Wanted: an intermediate shaft for a servo gearbox, with a pinion that drives the next wheel and a seat for the wheel that drives the shaft. Heights z are from the actuator's mounting face.

- Driven wheel: 46 teeth, module 0.3, 20°, shift -0.45, centre distance 8.4 mm, z -9.6 to -4.6. Tooth load 238 N.
- Driving wheel, pressed on: z -4.3 to -1.3, tooth load 61 N. From its lower face its bore is round, 3 mm across and 1.6 mm deep; above that it has ten inner teeth, 2.6 mm across the tips and 2.96 mm across the gaps, shaped to take module 0.3 pinion teeth.
- Two ball bearings, bore 2.5, width 2.5; the faces toward the gears lie at z -10 and -1. The upper one lifts off with the cover.
- About 1,950 rpm, greased. 1,200 a year.

One set of teeth does two jobs here. The hob runs the whole length of the shaft: ten teeth of module 0.3, as the 8.4 mm centre distance requires, shifted by +0.45 to avoid undercut. From z -9.7 to -4.3 they stand at their full 3.87 mm and drive the next wheel. Above that they are shortened and carry the driving wheel.

The first 1.4 mm of the shortened tips is ground to 3.02 mm, a press of 0.02 mm that centres the wheel. The rest, 2.9 mm across, engages its inner teeth and stops it turning.

The journals are 2.496 mm. That is below the 2.52 mm tooth root, so the hob leaves them round, and the cover's bearing slides off. End play is 0.1 mm.

The lower bearing takes up to 168 N, 4.15 mm from the mesh. On the 2.52 mm core that is about 440 MPa in bending, hence hardened 16MnCr5.

The model, in build123d:

```python
"""Second pinion."""

from math import acos, cos, degrees, dist, pi, radians, sin, tan
from typing import NamedTuple
from build123d import *

def polar(radius, angle, centre=(0, 0)):
    return centre[0] + radius * cos(radians(angle)), centre[1] + radius * sin(radians(angle))


UPPER_Z = -11
GAP = 0.7  # gasket gap, set by the four corner pads of each cover
MIDDLE_TOP_Z = UPPER_Z - GAP
SPIGOT_H = 1.7
DECK_Z = MIDDLE_TOP_Z + SPIGOT_H
LOFT_Z = -1


class Gear(NamedTuple):
    module: float
    teeth: int
    shift: float
    backlash: float
    pressure: float = 20

    @property
    def tip(self):
        return self.module * (self.teeth + 2 + 2 * self.shift)

    @property
    def root(self):
        return self.module * (self.teeth - 2.5 + 2 * self.shift)


def stage(module, pinion, wheel, shift, backlash):
    return Gear(module, pinion, shift, 0), Gear(module, wheel, -shift, backlash)


def centres(pinion, wheel):
    return pinion.module * (pinion.teeth + wheel.teeth) / 2


PINION_1, WHEEL_2 = stage(0.3, 10, 39, 0.45, 0.04)  # module 0.3 is the finest hob
PINION_2, WHEEL_3 = stage(0.3, 10, 46, 0.45, 0.02)
PINION_3, OUTPUT_GEAR = stage(0.4, 14, 41, 0.4, 0.02)
OUTPUT_AT = (0, 0)
SECOND_ANGLE = 17
THIRD_AT = (centres(PINION_3, OUTPUT_GEAR), 0)
SECOND_AT = polar(centres(PINION_2, WHEEL_3), SECOND_ANGLE, THIRD_AT)


class Bearing(NamedTuple):
    code: str
    bore: float
    outside: float
    width: float
    relief: float = 0  # the seat's shoulder bears on the outer ring only
    press: float = 0.008  # the middle of M7 in the case
    closed_end: float = 0
    slip: float = 0.004  # g5 on the shaft, so that the cover lifts off

    @property
    def seat(self):
        return self.outside - self.press

    @property
    def journal(self):
        return self.bore - self.slip


SECOND_BEARING = Bearing("MR82X", 2.5, 8, 2.5, 6.8)  # static rating 180 N, against up to 168 N
END_PLAY = 0.1


class Cluster(NamedTuple):
    """A pinion shaft with its wheel, which sits on a length of shortened pinion teeth: a ground register centres it, a spline drives it."""
    pinion: Gear
    wheel: Gear
    bearing: Bearing
    at: tuple
    bearings_z: tuple  # the faces of its two bearings that look toward the gears
    mouth_z: float  # where the upper seat opens
    teeth_z: tuple
    wheel_z: tuple
    register: tuple  # the wheel's ground bore, and the length of ground tips in it
    spline: tuple  # the tips of the wheel's inner teeth, and of the pinion's that drive them
    collar_d: float
    blend: float = 0  # a cone from journal to collar, where the shaft's ends locate it


SECOND = Cluster(PINION_2, WHEEL_2, SECOND_BEARING, SECOND_AT, (DECK_Z, LOFT_Z), LOFT_Z, (-9.7, -4.3), (-4.3, -1.3), (3, 1.4), (2.6, 2.9), 2.9)
PRESS = 0.02
REGISTER_RAMP = 0.2
TIP_CHAMFER = 0.3


def level(z):
    return Plane.XY.offset(z)


def half_tooth(gear, radius):
    """Half the angle that a tooth spans at a radius, in degrees."""
    pressure, pitch_r = radians(gear.pressure), gear.module * gear.teeth / 2
    thick = gear.module * (pi / 2 + 2 * gear.shift * tan(pressure)) - gear.backlash
    roll = acos(min(1, pitch_r * cos(pressure) / radius))
    return degrees(thick / (2 * pitch_r) + tan(pressure) - pressure - tan(roll) + roll)


def toothed(gear, tip=None):
    """Involute teeth, the first on +x; each flank is an arc through three points of the involute."""
    low, high = gear.root / 2, (tip or gear.tip) / 2
    start = max(low, gear.module * gear.teeth / 2 * cos(radians(gear.pressure)))
    flank = [(r, half_tooth(gear, r)) for r in (start, (start + high) / 2, high)]
    left, right = ([polar(r, side * a) for r, a in flank] for side in (1, -1))
    with BuildSketch() as tooth:
        with BuildLine():
            Polyline(left[0], OUTPUT_AT, right[0])
            ThreePointArc(*right)
            ThreePointArc(right[2], (high, 0), left[2])
            ThreePointArc(*left[::-1])
        make_face()
        Circle(low / 2, mode=Mode.SUBTRACT)
    with BuildSketch() as s:
        Circle(low)
        with PolarLocations(0, gear.teeth):
            add(tooth.sketch)
    return s.sketch


def turned(profile):
    """A half section from (diameter, z) corners, to revolve about z."""
    with BuildSketch(Plane.XZ) as s:
        with BuildLine():
            Polyline(*[(d / 2, z) for d, z in profile], close=True)
        make_face()
    return s.sketch


def pinion_profile(c):
    """(diameter, z) corners of a pinion shaft, from its lower end to its upper."""
    journal, e = c.bearing.journal, TIP_CHAMFER
    floor, shoulder, length = c.bearings_z[0], c.bearings_z[1] - END_PLAY, c.bearing.width - c.bearing.closed_end
    low, high = floor - length, shoulder + length
    (w0, w1), (t0, t1) = c.wheel_z, c.teeth_z
    seat_d, seat_l, spline_d = c.register[0] + PRESS, c.register[1], c.spline[1]
    nose = (spline_d - c.collar_d) / 2
    if w0 < t0:
        teeth = [(c.collar_d, w0), (spline_d, w0 + nose), (spline_d, w1 - seat_l - REGISTER_RAMP), (seat_d, w1 - seat_l), (seat_d, w1),
                 (c.pinion.tip, t0), (c.pinion.tip, t1), (c.collar_d, t1)]
    else:
        teeth = [(c.collar_d, t0), (c.pinion.tip, t0), (c.pinion.tip, t1),
                 (seat_d, w0), (seat_d, w0 + seat_l), (spline_d, w0 + seat_l + REGISTER_RAMP), (spline_d, w1 - nose), (c.collar_d, w1)]
    corners = [(journal - 2 * e, low), (journal, low + e), (journal, floor), (c.collar_d, floor + c.blend), *teeth,
               (c.collar_d, shoulder - c.blend), (journal, shoulder), (journal, high - e), (journal - 2 * e, high)]
    return [corner for corner, onward in zip(corners, corners[1:] + corners[:1]) if dist(corner, onward) > 1e-6]


c = SECOND

profile = pinion_profile(c)
with BuildPart() as p:
    revolve(turned([(0, profile[0][1]), *profile, (0, profile[-1][1])]), Axis.Z)
    with BuildSketch(level(profile[0][1])):
        Circle(c.pinion.tip)
        add(toothed(c.pinion, tip=c.pinion.tip + 0.02), mode=Mode.SUBTRACT)
    extrude(amount=profile[-1][1] - profile[0][1], mode=Mode.SUBTRACT)

result = p.part
```
